Five crucibles slide under this cover in ultra-high vacuum; only the working one lies open. It also cools the head below. Millimetres from that crucible's axis, at the sliding bar's mid-height: x along the bar, y rearward, z up.

- Bar: 28 wide, top z 10, cleared by 0.3 to 0.8.
- Melt: 19.5 across, at z 9.2, wholly visible from 45° off vertical.
- Electron beam: rises from below, as far forward as y −37, no wider than the melt.
- Head block below, y 16 to 32: M4 screws at x ±23, y 26.5.
- Poles at x ±35: M3 screws at y ±11, z 18.
- Water, 4 bar: 6.35 tubes from below at x ±24, y 41.
- Wiring underneath, behind a guard plate: four 0.8 leads through a 7 mm insulator at each of x ±27.5, y −27; four of them run on to a socket outside, through the pole at x −35, y −31.5, z 9; two splice beads, 25 x 4.8.
- 40 a year.

Heat from the melt and the head must reach the water, so the cover is one 12.5 mm plate of oxygen-free copper, which also brazes well to the tubes. Its underside lies 0.5 mm above the bar.

The mouth is 25.4 mm wide and opens upward in a 120° cone above a 0.6 mm land. From the melt's edge the land's top is 12.7 − 9.75 = 2.95 mm out and 1.9 mm up, so the view is clear to 57°. A straight hole through the plate would give 12°. The mouth runs forward to y −44 as the beam's window, 7 mm past its path.

A 6 mm water passage is drilled from one side, behind the cone, and plugged. Two sockets from below meet it.

The leads lie in ducts 4 to 7 mm wide and 5 deep, inside cooled copper. A 28 x 10 mm bay holds both beads side by side. Cone and ducts are milled in two set-ups.

The model, in build123d:

```python
"""Hearth cover."""

from math import radians, tan
from typing import NamedTuple
from build123d import *

PITCH = {3: 0.5, 4: 0.7, 5: 0.8, 6: 1, 12: 1}
CLEAR = {3: 3.4, 4: 4.5, 5: 5.5, 6: 6.6}
SUNK = 2.24  # a countersunk head, in thread diameters
SIDES = (-1, 1)
TUBE_SOCKET = 6.4
LEAD_IN = 0.5
COVER_L, COVER_REAR, COVER_FRONT, COVER_LO, HEAD_TOP = 70, 48, -68.5, 10.5, 23
CONE_ANGLE, MOUTH_D, MOUTH_LAND, WINDOW_Y, WINDOW_R = 120, 25.4, 0.6, -44, 3.2
CONE_H = HEAD_TOP - COVER_LO - MOUTH_LAND
CONE_D = MOUTH_D + 2 * CONE_H * tan(radians(CONE_ANGLE / 2))
COOLING_Y = 41
COOLING_Z = 17
COOLING_D = 6
JUMPER_X = 24
PLUG_D, PLUG_L, PLUG_SUNK = 7, 6, 1
LID_SCREWS = [(s * 23, 26.5) for s in SIDES]
SHIELD_SCREWS = [(s * 11, 18) for s in SIDES]
CORE_AT = (-27, -4)
CHEEK_T = 1.5
COIL_L = 6
LEAD_X = COVER_L / 2 - CHEEK_T - COIL_L
LEAD_Y = CORE_AT[0]
EYELET_SEAT = 8
EYELET_SUNK = 1.5
DUCT_W, DUCT_DEPTH, DUCT_R, DUCT_END_R, RIB_R = 4, 5, 3, 1.8, 0.7
DUCT_X = (DUCT_W - COVER_L) / 2
INTAKE_Y = -29
RIB_Y = -57
FEED_Y = -64.5
SPLICE_Y = -52
SPLICE_W = 7
BEAD_L = 25
BEAD_PITCH = 5
BAY_L, BAY_W = BEAD_L + 3, 2 * BEAD_PITCH  # shuts the beads in
ISLAND_YS = (FEED_Y + DUCT_W / 2, SPLICE_Y - SPLICE_W / 2)
GUARD_SCREWS = [(s * 19, sum(ISLAND_YS) / 2) for s in SIDES]
UP = (0, 0, 1)
PX = (1, 0, 0)
BASE = (Align.CENTER, Align.CENTER, Align.MIN)


class Holes(NamedTuple):
    """Like holes: their mouths and the way in. A tapped hole's depth is that of its thread."""
    name: str
    places: list
    way: tuple
    d: float
    depth: float
    kind: str = "through"  # through or blind; flat, tapped, reamed, bored, chamfered or countersunk

    @property
    def core(self):
        return self.d - PITCH[self.d] if "tapped" in self.kind else self.d

    @property
    def core_depth(self):
        return self.depth + {"blind tapped": 2, "blind flat tapped": 1.5}.get(self.kind, 0) * PITCH.get(self.d, 0)

    @property
    def sink(self):
        if "chamfered" in self.kind:
            return self.d + 2 * LEAD_IN
        return SUNK * next(m for m in CLEAR if CLEAR[m] == self.d) if "countersunk" in self.kind else 0


def level(places, z):
    return [(u, v, z) for u, v in places]


def drill(table):
    for h in table:
        with Locations(*[Plane(origin=p, z_dir=h.way) for p in h.places]):
            Cylinder(h.d / 2, h.depth, align=BASE, mode=Mode.SUBTRACT)
            if h.core_depth > h.depth:
                Cylinder(h.core / 2, h.core_depth, align=BASE, mode=Mode.SUBTRACT)
            if h.kind == "blind":  # the drill's point
                with Locations((0, 0, h.depth)):
                    Cone(h.d / 2, 0, 0.3 * h.d, align=BASE, mode=Mode.SUBTRACT)
            if h.sink:
                Cone(h.sink / 2, h.d / 2, (h.sink - h.d) / 2, align=BASE, mode=Mode.SUBTRACT)


def outline(*corners):
    """A polygon in the open sketch; a corner's third number is its radius."""
    Polygon(*[c[:2] for c in corners], align=None)
    for u, v, r in [c for c in corners if len(c) == 3]:
        fillet(vertices().sort_by_distance((u, v, 0))[0], r)


def span(u0, v0, u1, v1, mode=Mode.ADD):
    with Locations(((u0 + u1) / 2, (v0 + v1) / 2)):
        Rectangle(abs(u1 - u0), abs(v1 - v0), mode=mode)


COVER_HOLES = [
    Holes("plug's seat", [(-COVER_L / 2, COOLING_Y, COOLING_Z)], PX, PLUG_D, PLUG_SUNK + PLUG_L, "blind flat"),
    Holes("water passage", [(-COVER_L / 2, COOLING_Y, COOLING_Z)], PX, COOLING_D, COVER_L / 2 + JUMPER_X + 5, "blind"),
    Holes("jumper sockets", [(s * JUMPER_X, COOLING_Y, COVER_LO) for s in SIDES], UP, TUBE_SOCKET, COOLING_Z - COVER_LO, "blind flat"),
    Holes("lid screws", level(LID_SCREWS, COVER_LO), UP, 4, 8.5, "blind tapped"),
    Holes("eyelets' seats", [(s * LEAD_X, LEAD_Y, COVER_LO) for s in SIDES], UP, EYELET_SEAT, EYELET_SUNK, "blind flat"),
    Holes("guard screws", level(GUARD_SCREWS, COVER_LO), UP, 3, 6.5, "blind tapped"),
    *[Holes("shield screws", [(s * COVER_L / 2, y, z) for y, z in SHIELD_SCREWS], (-s, 0, 0), 3, 5.5, "blind tapped") for s in SIDES]]


def wire_ducts():
    """One from the socket and one from each insulator run to the front, and meet round an island that takes the guard's screws."""
    w, r = DUCT_W / 2, DUCT_R
    inner, outer, mouth, end, rear = LEAD_X - w, LEAD_X + w, DUCT_X - DUCT_W, LEAD_Y + w, SPLICE_Y + SPLICE_W / 2
    with BuildSketch() as plan:
        outline((mouth, FEED_Y - w), (outer, FEED_Y - w, r), (outer, end, DUCT_END_R), (inner, end, DUCT_END_R), (inner, rear, r),
                (-inner, rear, r), (-inner, end, DUCT_END_R), (-outer, end, DUCT_END_R), (-outer, RIB_Y, RIB_R), (DUCT_X + w, RIB_Y, RIB_R),
                (DUCT_X + w, INTAKE_Y, r), (mouth, INTAKE_Y))
        with Locations((0, sum(ISLAND_YS) / 2)):
            RectangleRounded(2 * inner, ISLAND_YS[1] - ISLAND_YS[0], r, mode=Mode.SUBTRACT)
    return plan.face()


def splice_bay():
    with BuildSketch() as plan, Locations((0, SPLICE_Y)):
        RectangleRounded(BAY_L, BAY_W, DUCT_END_R)
    return plan.face()


ducts = [wire_ducts(), splice_bay()]
with BuildPart() as part:
    with BuildSketch(Plane.XY.offset(COVER_LO)):
        span(-COVER_L / 2, COVER_FRONT, COVER_L / 2, COVER_REAR)
        with BuildSketch(mode=Mode.SUBTRACT):  # mouth and beam window
            outline((-MOUTH_D / 2, 0), (-MOUTH_D / 2, WINDOW_Y, WINDOW_R), (MOUTH_D / 2, WINDOW_Y, WINDOW_R), (MOUTH_D / 2, 0))
            Circle(MOUTH_D / 2)
    extrude(amount=HEAD_TOP - COVER_LO)
    with Locations((0, 0, COVER_LO + MOUTH_LAND)):
        Cone(MOUTH_D / 2, CONE_D / 2, CONE_H, align=BASE, mode=Mode.SUBTRACT)
    with BuildSketch(Plane.XY.offset(COVER_LO)):
        add(ducts)
    extrude(amount=DUCT_DEPTH, mode=Mode.SUBTRACT)
    drill(COVER_HOLES)

result = part.part
```
